The cutting head of a stone saw moves up and down on a welded ram. This part is the ram's backbone. Heights are from its lower end, x from its middle.

1. Two 40 mm wide rail bars are welded to its back at x ±150, from 30 to 1,130 high. A shelf for the head joins its lower end.
2. Two ball-screw housings bolt to its back at heights 459 and 1,089, each with M10 screws at x ±52 and 8 mm dowels at ±70. Each sits on a 5 mm pad, which is welded to the plate and then milled together with the rail bars. They pass 10 kN, at peak 19 kN.
3. Two upright 20 mm brackets at x ±78 carry the lift motor, up to 1,268. Its gearbox reaches down between them to 1,250, 90 mm across, with its axis 43 mm behind the plate.
4. A cable chain's end is held by M6 screws at height 1,045, x -173 and -123.
5. A fitter must reach the ball nut behind it.
6. A cover leaves 466 mm of width.

Everything on the ram meets this plate, so it is one piece of 20 mm S355, laser-cut. It is 380 mm wide, which leaves a 20 mm ledge outside each rail bar for the weld. Above 1,135 mm it narrows to a 176 mm neck, flush with the outer faces of the motor brackets. The neck ends at 1,245 mm, 5 mm below the gearbox, which overlaps its rear edge by 2 mm. At 1,250 mm there is no gap, and a plate that is cut or welded slightly high keeps the motor from seating.

A window of 140 x 360 mm between the bars gives access to the ball nut and its oil line. Beside it, 240 x 20 mm of steel remains, which the 19 kN peak loads with 4 MPa in direct tension; the rail bars stiffen it against bending.

Twenty millimetres also gives the M10 housing screws a good thread directly in the plate. These holes are tapped, and the dowel holes reamed, after welding, so that heat cannot shift the screw's line.

CAD program (FreeCAD, mm):

```python
"""Ram plate."""

import FreeCAD as App
import Part
from FreeCAD import Vector

GROUND = 24
SEAT_T = 25
GUIDE_H = {35: 55, 30: 45}
BUFFER = 30  # across and high
SLOT_SPOTS = [(x, y) for x in (-25, 50) for y in (-78, 78)]
BRIDGE_Y = 1400
GIRDER_W = 250
X_SEAT_Y = -GIRDER_W / 2 - SEAT_T
ANCHOR_SPOTS = [(-15, -25), (-15, 25)]
Z_CHAIN_X = -148
SADDLE_BACK = X_SEAT_Y - GUIDE_H[35]
SADDLE_FACE = SADDLE_BACK - GROUND
C_Y = 930
Z_RANGE = [-37, 413]
RAM_DY = BRIDGE_Y - C_Y
Z_SEAT_Y, Z_SEAT_W = SADDLE_FACE - GUIDE_H[30] + RAM_DY, 40
RAM_BACK = Z_SEAT_Y - Z_SEAT_W
RAM_T = 20
RAM_HALF = 190
RAM_TOP = 1135
RAM_FACE = RAM_BACK - RAM_T
HORN_T, HORN_TOP = 20, 1268
HOUSING_H = 40
HOUSING_BOLT_X = 52
HOUSING_DOWEL_X = 70
FIXED_Z, NUT_H = 1069, 80  # underside of the upper bearing housing; the nut lies wholly inside its own
NUT_Z = FIXED_Z - BUFFER + Z_RANGE[0]  # top of the nut housing
FLOATING_Z = NUT_Z - NUT_H - Z_RANGE[1] - BUFFER  # top of the lower bearing housing
Z_CHAIN_END = 1060
SIDES = (-1, 1)


def moved(spots, u, v, turn=0):
    """A hole pattern, turned and then shifted."""
    rotation = App.Rotation(Vector(0, 0, 1), turn)
    return [(p.x + u, p.y + v) for p in (rotation.multVec(Vector(*s)) for s in spots)]


def rectangle(u0, u1, v0, v1, r=0):
    return [(u0, v0, r), (u1, v0, r), (u1, v1, r), (u0, v1, r)]


def slab(y, corners, thickness):
    """A plate from y to the front, through the corners (x, z), or (x, z, radius)."""
    points = [Vector(c[0], y, c[1]) for c in corners]
    solid = Part.Face(Part.makePolygon(points + points[:1])).extrude(Vector(0, -thickness, 0))
    for x, z, radius in (c for c in corners if len(c) == 3 and c[2]):
        middle = Vector(x, y - thickness / 2, z)
        edges = [e for e in solid.Edges if e.CenterOfMass.distanceToPoint(middle) < 0.01]
        solid = solid.makeFillet(radius, edges)
    return solid


def holes(y, spots, d, depth):
    """Cylinders to cut, from y to the back."""
    return [Part.makeCylinder(d / 2, depth, Vector(x, y, z), Vector(0, 1, 0)) for x, z in spots]


HOUSING_BOLTS = [(s * HOUSING_BOLT_X, HOUSING_H / 2) for s in SIDES]
HOUSING_DOWELS = [(s * HOUSING_DOWEL_X, HOUSING_H / 2) for s in SIDES]
HOUSING_ZS = (FIXED_Z, FLOATING_Z - HOUSING_H)

neck = SLOT_SPOTS[-1][1] + HORN_T / 2
half = [(RAM_HALF, 0), (RAM_HALF, RAM_TOP), (neck, RAM_TOP, 12), (neck, HORN_TOP - 23)]  # ends 5 under the lift motor's gearbox
plate = slab(RAM_BACK, half + [(-c[0], *c[1:]) for c in half[::-1]], RAM_T)

cuts = []
for z in HOUSING_ZS:
    cuts += holes(RAM_FACE, moved(HOUSING_BOLTS, 0, z), 10, RAM_T)
    cuts += holes(RAM_FACE, moved(HOUSING_DOWELS, 0, z), 8, RAM_T)
cuts += holes(RAM_FACE, moved(ANCHOR_SPOTS, Z_CHAIN_X, Z_CHAIN_END, 90), 6, RAM_T)
cuts.append(slab(RAM_BACK, rectangle(-70, 70, 620, 980, 40), RAM_T))  # reaches the nut and its oil line

result = plate.cut(cuts)
Part.show(result)
```
